- Seals a plastic cap on a robot's shoulder casting against coolant and dust. 1,500 a year.
- Datum: a point in the plane of the flat, machined rim, on its long axis and 2 from its middle, toward −x.
- The rim's outer edge is an oval from the casting's drawing. It reaches x = 83 and −79, and y = ±65. The wall inside it is at least 5.5 wide.
- The shoulder's skin slopes inward above the rim, so the cap's lower edge lies inside the rim's: by 0.2 at the sides, 1.2 at x = 83 and 1.5 at x = −79.
- Four M3 screws at (57, ±36) and (−40, ±45). Each goes into a lug on the casting's wall, 9.6 wide with a round end about the screw. The cap has a boss of 9.6 above it.
- Round each screw the cap has a collar of 5.8 diameter that bears on the casting and holds the cap 1.2 above it.
- The cap is 2.5 thick and spans well over 50 mm between screws, so it must not be pushed up there.
- Nothing may show outside the edge.
- Opened now and then for service.

The cap is thin and its screws are far apart, so the gasket must seal at a very low pressure. Solid rubber squeezed into the gap would bow the cap off between the screws. Soft closed-cell neoprene (CR) foam, 2 thick in the 1.2 gap, pushes back with about 60 kPa. Over some 1,680 mm² that is about 100 N, or 25 N a screw. EPDM foam can be just as soft, but most machining coolants hold mineral oil, and EPDM swells in oil. Many neoprene foams are blended with EPDM or with SBR, which swells in oil too, so the order asks for one with no other rubber in it. NBR/PVC foam resists oil too, but the cap is of PC-ABS, which the plasticiser in such foam can crack.

The band is 3.5 wide and follows the cap's lower edge, 0.1 inside it. That is 0.3 to 1.6 inside the rim's edge, so it stays on the wall and does not stand out of the joint. At each screw it widens into a pad of 9.6 that runs out to the edge, which takes the seal round the hole. The holes are 5.8, the collars' own size, so the collars locate the gasket while the cap is put on.

It is flat with no small features, so one die cuts it from sheet.

The model, in OpenSCAD:

```openscad
// Shoulder gasket.

$fn = 96;

SIDE_SEAM = 92;

// The shoulder corner: both legs and their ball share one radius.
BALL = 66;
FULL = 3.4;
DROP = 7;
BLEND = 5;
TILT = 45;
LIFT = 10;
SCREWS = [32, 132, 228, 328];

CAP_BOSS = 9.6;
CAP_WELL = 6.4;
CAP_INSET = 6.5;

// soft closed-cell neoprene of 60 kPa, which the cap can hold down between its screws; collars on the cap bear on the casting and set the squeeze
GASKET = 2;
GASKET_GAP = 1.2;
GASKET_WIDTH = 3.6;
CAP_COLLAR = 5.8;

STEPS = 8;  // facets between two points of a loop
eps = 0.01;

function polar(radius, angle) = radius * [cos(angle), sin(angle)];

function clamp(v) = min(max(v, 0), 1);

// How far a point stands outside the corner's two legs, their ball and the fillet between them.
function proud(p) =
    let (
        y = p[1],
        z = p[2],
        x = p[0] < 0
            ? p[0] * BALL / (BALL - DROP * pow(cos(90 * clamp(y / SIDE_SEAM)), 2))
            : p[0]
    )
    x < 0 && y < 0
        ? norm([pow(pow(-x, FULL) + pow(-y, FULL), 1 / FULL), z]) - BALL
        : let (
            a = norm([min(x, 0), y, z]) - BALL,
            b = norm([x, min(y, 0), z]) - BALL,
            blend = BLEND * pow(min(max(x + y, 1) / (2 * BALL), 1), 1.5)
        )
        min(a, b) - pow(max(blend - abs(a - b), 0), 2) / (4 * blend);

// The distance from start, along way, to the skin.
function to_skin(start, way, far = BALL) =
    let (off = proud(start + way * far))
    abs(off) > 0.002 ? to_skin(start, way, far - off) : far;

// The rim of the slanted face that the cap is screwed to, at a level above that face.
function rim_radius(angle, level = 0) =
    let (
        out = polar(LIFT + level, 270 - TILT),
        across = polar(cos(angle), -TILT)
    )
    to_skin([out[0], out[1], 0], [across[0], across[1], sin(angle)]);

// Each screw stands as near the rim as its well allows.
cap_screws = [
    for (a = SCREWS)
        let (p = polar(min(rim_radius(a) - CAP_INSET, rim_radius(a, 7) - CAP_WELL / 2), a))
        [round(p[0]), round(p[1])]
];

rim = [for (a = [0:10:350]) rim_radius(a, GASKET_GAP)];

// Tangents of a closed cubic spline with continuous curvature, h being the chords, refined in n rounds.
function tangents(p, h, m, n = 40) =
    n == 0 ? m :
    let (
        c = len(p),
        next = [
            for (i = [0:c - 1])
                let (
                    j = (i + c - 1) % c,
                    k = (i + 1) % c,
                    before = (p[i] - p[j]) / h[j],
                    after = (p[k] - p[i]) / h[i]
                )
                (3 * (h[i] * before + h[j] * after) - h[i] * m[j] - h[j] * m[k])
                    / (2 * (h[i] + h[j]))
        ]
    )
    tangents(p, h, next, n - 1);

// A smooth closed curve through the points p.
function closed_spline(p) =
    let (
        c = len(p),
        h = [for (i = [0:c - 1]) norm(p[(i + 1) % c] - p[i])],
        m = tangents(p, h, [for (i = [0:c - 1]) (p[(i + 1) % c] - p[i]) / h[i]])
    )
    [
        for (i = [0:c - 1], s = [0:STEPS - 1])
            let (t = s / STEPS, u = 1 - t, k = (i + 1) % c)
            p[i] * (1 + 2 * t) * u * u
                + p[k] * t * t * (3 - 2 * t)
                + h[i] * t * u * (m[i] * u - m[k] * t)
    ];

module loop(inset) {
    polygon(closed_spline([for (i = [0:len(rim) - 1]) polar(rim[i] - inset, 10 * i)]));
}

// A face with a round end at p that runs outward from there.
module tongue(p, width, length = 40) {
    translate(p)
        rotate(atan2(p[1], p[0])) {
            circle(d = width);
            translate([0, -width / 2])
                square([length, width]);
        }
}

module gasket() {
    linear_extrude(height = GASKET)
        difference() {
            intersection() {
                union() {
                    difference() {
                        loop(-1);
                        loop(GASKET_WIDTH);
                    }
                    for (p = cap_screws)
                        tongue(p, CAP_BOSS);
                }
                loop(0.1);
            }
            for (p = cap_screws)
                translate(p)
                    circle(d = CAP_COLLAR);
        }
}

gasket();
```
